The wheel drive of a robot vacuum needs its last intermediate gear: driven by one pinion, it drives the gear on the wheel's axle. Each robot has two, so 60,000 a year.

It turns on a fixed 2 mm steel pin between two bosses 9.8 mm apart. Heights are from the lower boss. All gears are module 0.6, 20°.
- Driving pinion: acetal, 12 teeth, profile shift +0.3, from −0.2 to 3.2, centre 13.8 away. This stage must reduce 2.83 to 1.
- Axle gear: nylon, 34 teeth, shift −0.3, from 3.6 to 9.6, centre 13.8 away. Again 2.83 to 1.

The axle takes 0.12 N·m running and 0.35 N·m at peak, both ways. This gear turns at about 240 rpm. The case is closed and keeps dust out.

Both ratios and both centre distances call for the same pair of tooth counts: a 34-tooth wheel below and a 12-tooth pinion above, in one piece, so no joint has to carry the torque.

The pinion is the weak end. At peak it carries 0.35 N·m ÷ 10.2 mm = 34 N. Over the axle gear's 6 mm that gives about 32 MPa at the tooth root, roughly half of acetal's strength. A shift of +0.3 thickens these short teeth. The wheel sees only 12 N, so 3 mm of face is enough.

Moulded acetal slides well on steel and on the nylon axle gear. The driving pinion is acetal too, so that mesh needs grease. The bore is 2.15 mm, for free running on the pin. The gear is 9.4 mm long, which leaves 0.4 mm of end play. A shallow ring is cored out of the wheel's upper face to even out its thickness.

The part in CadQuery (millimetres):

```python
"""Final cluster gear. z = 0 is its lower face, 0.2 above the lower boss when the end play is shared equally."""

import math
import cadquery as cq

MODULE = 0.6
SHIFT = 0.3
BACKLASH = 0.12
PINION_TEETH = 12
WHEEL_TEETH = 34
PIN_D = 2
NARROW_FACE, NARROW_STEP, AXLE_FACE = 3, 3.4, 6  # the wheel's fast stages are narrow, its last is twice as wide
FINAL_CLUSTER_H = NARROW_STEP + AXLE_FACE
PIN_PLAY = 0.15


def turn(profile):
    """Revolves a profile of (radius, z) about the Z axis."""
    return cq.Workplane("XZ").polyline(profile).close().revolve(360, (0, 0, 0), (0, 1, 0))


def sockets(diameter, mouth, bottom, lead=0.3):
    """A hole with a lead-in chamfer; the diameter holds at the mouth."""
    r, way = diameter / 2, math.copysign(1, bottom - mouth)
    return turn([(0, mouth), (r + lead, mouth), (r, mouth + way * lead), (r, bottom), (0, bottom)])


def teeth(count, shift, z0, z1, twist=0):
    """An involute spur gear of 20 degrees. With no twist a tooth lies on +X; twist counts in pitches."""
    pressure, pitch_r = math.radians(20), MODULE * count / 2
    base_r, tip_r, root_r = pitch_r * math.cos(pressure), pitch_r + MODULE * (1 + shift), pitch_r - MODULE * (1.25 - shift)
    middle_r = (root_r + tip_r) / 2 + 0.1
    thickness = MODULE * (math.pi / 2 + 2 * shift * math.tan(pressure)) - BACKLASH / 2

    def involute(angle):
        return math.tan(angle) - angle

    def half(r):
        return thickness / (2 * pitch_r) + involute(pressure) - involute(math.acos(min(1, base_r / r)))

    def at(r, angle):
        return (r * math.cos(angle), r * math.sin(angle))

    sketch = cq.Workplane("XY", origin=(0, 0, z0))
    for k in range(count):
        middle = 2 * math.pi * (k + twist) / count
        start = at(root_r, middle - half(root_r))
        sketch = sketch.moveTo(*start) if k == 0 else sketch.lineTo(*start)
        sketch = (
            sketch
            .threePointArc(at(middle_r, middle - half(middle_r)), at(tip_r, middle - half(tip_r)))
            .lineTo(*at(tip_r, middle + half(tip_r)))
            .threePointArc(at(middle_r, middle + half(middle_r)), at(root_r, middle + half(root_r)))
        )
    return sketch.close().extrude(z1 - z0)


def gear_wheel(count, z, face, shift=-SHIFT, twist=0.5):
    """A toothed wheel, cored out on its upper face."""
    rim = MODULE * count / 2 - 2.7
    core = turn([(5, z + face), (5.3, z + 2), (rim - 0.3, z + 2), (rim, z + face)])
    return teeth(count, shift, z, z + face, twist).cut(core)


count = WHEEL_TEETH
face = NARROW_FACE
height = FINAL_CLUSTER_H

result = (
    gear_wheel(count, 0, face)
    .union(teeth(PINION_TEETH, SHIFT, face, height))
    .cut(sockets(PIN_D + PIN_PLAY, 0, height))
)
```
